A toy's tail is a chain that sways sideways, and its first joint needs a cover on each flank that holds the joint together and limits its swing. The datum is the joint's middle. Two flat links, 2.5 mm thick and 11.5 mm wide, lie level at 3.75 mm above and below it; each has a tab on both sides, 4 mm long and 2.5 mm deep. If the links move toward each other, they slip off their pins. The hinge axes are upright, 5.5 mm ahead of and behind the datum, and beyond each follows an upright tail plate 2.5 mm thick. The front hinge should swing at least 40 degrees each way and the rear one at least 25, without the plates striking the links. The tail moves freely as the toy walks. 40,000 a year.

The cover has to do two things: keep the links apart and meet the tail plates before the swing goes too far.

For the first, two slots with rounded ends sit 3.75 mm above and below the middle. They grip the links' tabs with 0.1 mm of squeeze. The piece is laser-cut from 2.5 mm plywood, so the tabs end flush outside.

For the second, length decides. The cover stands 5.75 mm off the middle plane. It reaches 3.9 mm past the front hinge, where it meets the plate after about 45 degrees. Behind, it reaches 6.9 mm past the hinge and stops the plate after about 32 degrees.

The cover tapers from 19.5 mm high in front to 16.3 mm behind, to follow the narrowing tail. Its corners are rounded at 2 mm for small fingers.

CAD program (build123d, mm):

```python
"""Large tail cover, drawn flat: x runs toward the tail's tip, y is up.

The origin is at half the cover's thickness, 7 mm to the side of the joint's middle.
"""

from build123d import *

T = 2.5
GRIP = 0.1  # a slot is this much smaller than its tab
PEG = 4  # length of the links' tabs
SLOT_BULGE = 0.45  # slots that show have round ends
LINK_RISE = (3.75, 2.9)  # both links lie this far from the joint's middle, one above and one below: first value here, second for the tail's other joint
LARGE_COVER = [(-9.4, 10), (12.4, 7.6), (12.4, -8.7), (-9.4, -9.5)]
COVER_R = 2


def round_mortise(length):
    """The slot for a tab, along x, with round ends."""
    x, y = (length - GRIP) / 2, (T - GRIP) / 2
    with BuildSketch() as sketch:
        with BuildLine():
            Line((-x, -y), (x, -y))
            ThreePointArc((x, -y), (x + SLOT_BULGE, 0), (x, y))
            Line((x, y), (-x, y))
            ThreePointArc((-x, y), (-x - SLOT_BULGE, 0), (-x, -y))
        make_face()
    return sketch.sketch


corners = LARGE_COVER
rise = LINK_RISE[0]

with BuildPart() as cover:
    with BuildSketch() as sketch:
        Polygon(*corners[::-1], align=None)
        fillet(sketch.vertices(), COVER_R)
        with Locations((0, rise), (0, -rise)):
            add(round_mortise(PEG), mode=Mode.SUBTRACT)
    extrude(amount=T / 2, both=True)

result = cover.part
```
